This is the lower shell of a benchtop cooler that is frozen overnight and carried by its two short ends. It holds 0.355 L of water gel with about 75 mL of air above. Heights are from its underside. A polycarbonate deck, 119 x 100 mm with 13.5 mm corners, closes it: a groove under the deck, from 2 to 5.7 mm inside that outline, carries two melting ridges whose tips land at 65 mm. Twelve wells hang from the deck down to 31 mm. A loose lid rests at 62 mm on a skirt measuring 120.6 x 101.6 mm inside and 125 x 106 mm outside. Four stick-on feet, 12 mm in diameter, sit at 78 x 56 mm centres. Freezing raises the pressure to 0.5 bar, and three times that must not burst it. One end alone may be lifted with 30 N. The space is 170 x 120 mm, the range -20 to +40 °C, and 20,000 are needed a year.

The deck has to fuse on, so the tub is polycarbonate too, injection moulded with 3 mm walls and 2° of draft. At 0.5 bar the floor's edge sees about 13 MPa, and 38 MPa at three times that, against a yield near 60.

A tongue 3 mm wide and 3 mm high meets the deck's ridges at 65 mm, with 0.3 mm of play a side. Below it the wall steps out into a collar. That spreads the air into a thinner layer, which keeps the gel higher round the wells, and its underside seats the welding anvil.

The ledge at 62 mm carries the lid and runs out into a handle at each short end, 12.5 mm beyond the rim. Band and handles are cored from below, which keeps the walls even and lets fingers hook in. At 30 N the 3 mm top sees about 6 MPa.

The sprue sits in a dimple under the floor and is clipped level. Seats 0.5 mm deep locate the feet.

The part in build123d (millimetres):

```python
"""Tub."""

from math import radians, tan
from build123d import *

DRAFT = 2
WALL = 3  # tub and deck
INNER_R, ROOT_R = 1, 0.5  # inside corners and roots of ribs
TUB_L, TUB_W, TUB_R, TUB_H, TUB_EDGE = 107, 87.5, 10.5, 62, 3
RIM_L, RIM_W, RIM_R, RIM_H, RIM_EDGE = 126, 108, 17.5, 8.5, 1.2
OVERALL_L, HANDLE_W, HANDLE_TAPER, HANDLE_R, HANDLE_ROOT = 151, 56, 15, 3.5, 4
BAND_T, FLOOR_R, STEP_R = 2.5, 2, 2
SPRUE_D = 4  # its stub lies in a dimple, clipped level with the underside
TONGUE_T, TONGUE_H, TONGUE_IN = 3, 3, 2.4  # at its top, which lies this far inside the deck's outline
FOOT_SEAT_D, FOOT_SEAT_H, FOOT_PITCH = 12.4, 0.5, (78, 56)
DECK_L = 119
DECK_W = 100
DECK_R = 13.5
DIMPLE_D, DIMPLE_DEPTH = 12, 0.8
ON_BASE = (Align.CENTER, Align.CENTER, Align.MIN)


def lean(height, angle=DRAFT):
    return height * tan(radians(angle))


def drafted(length, width, corner, z, height, inset=0, draft=DRAFT):
    """A block with round corners that narrows from z: upward, or downward for a negative height."""
    with BuildPart() as block:
        with BuildSketch(Plane(origin=(0, 0, z), x_dir=(1, 0, 0), z_dir=(0, 0, height))):
            RectangleRounded(length - 2 * inset, width - 2 * inset, corner - inset)
        extrude(amount=abs(height), taper=draft)
    return block.part


def loops_at(builder, z):
    """The outlines of the level face at z, innermost first."""
    level = builder.faces().filter_by(Plane.XY).filter_by_position(Axis.Z, z - 0.01, z + 0.01)
    return [loop.edges() for loop in level.wires().sort_by(SortBy.LENGTH)]


def dimple(z):
    """The ball's cap that sinks a gate below the level z."""
    ball = (DIMPLE_D**2 / 4 + DIMPLE_DEPTH**2) / (2 * DIMPLE_DEPTH)
    with BuildPart() as cap, Locations((0, 0, z + ball - DIMPLE_DEPTH)):
        Sphere(ball, arc_size2=-70, align=None)
    return cap.part


def rim_form(inset=0):
    """Rim band and both handles as one block; with an inset, the hollow under them."""
    reach = (OVERALL_L - RIM_L) / 2
    with BuildPart() as rim:
        with BuildSketch(Plane.XY.offset(TUB_H - RIM_H)) as plan:
            RectangleRounded(RIM_L, RIM_W, RIM_R)
            with PolarLocations(RIM_L / 2, 2):
                Trapezoid(HANDLE_W + 2 * lean(reach, HANDLE_TAPER), reach, 90 - HANDLE_TAPER, rotation=-90, align=(Align.CENTER, Align.MIN))
            fillet(plan.vertices().group_by(lambda v: abs(v.Y))[1], HANDLE_ROOT)
            fillet(plan.vertices().group_by(lambda v: abs(v.Y))[0], HANDLE_R)
            if inset:
                offset(amount=-BAND_T)
        extrude(amount=RIM_H - inset, taper=DRAFT)
        fillet(loops_at(rim, TUB_H - inset)[0], ROOT_R if inset else RIM_EDGE)
    return rim.part


def tub_form(inset=0):
    """The box; with an inset, the room in it. Behind the band it steps out to a collar, so that the air lies in a thin layer"""
    step = TUB_H - RIM_H + inset
    top, collar = (TUB_H + TONGUE_H, TONGUE_IN + TONGUE_T) if inset else (TUB_H, TONGUE_IN - lean(TONGUE_H))
    with BuildPart() as box:
        add(drafted(TUB_L, TUB_W, TUB_R, TUB_H, inset - TUB_H, inset))
        add(drafted(DECK_L, DECK_W, DECK_R, top, step - top, collar))
        fillet(loops_at(box, inset)[0], FLOOR_R if inset else TUB_EDGE)
        fillet(loops_at(box, step)[0], STEP_R if inset else INNER_R)
        fillet(loops_at(box, step)[1], INNER_R)
        add(dimple(-inset), rotation=(180, 0, 0), mode=Mode.SUBTRACT)
    return box.part


with BuildPart() as tub:
    add(rim_form())
    add(rim_form(WALL), mode=Mode.SUBTRACT)  # fingers hook under the handles
    add(tub_form())
    add(drafted(DECK_L, DECK_W, DECK_R, TUB_H, TONGUE_H, TONGUE_IN - lean(TONGUE_H)))  # tongue; the anvil bears under the collar
    fillet(loops_at(tub, TUB_H - WALL)[0] + loops_at(tub, TUB_H)[0], ROOT_R)
    Cylinder(SPRUE_D / 2, WALL, align=ON_BASE)
    add(tub_form(WALL), mode=Mode.SUBTRACT)
    # seats for the feet
    with GridLocations(*FOOT_PITCH, 2, 2):
        Cylinder(FOOT_SEAT_D / 2, FOOT_SEAT_H, align=ON_BASE, mode=Mode.SUBTRACT)

result = tub.part
```
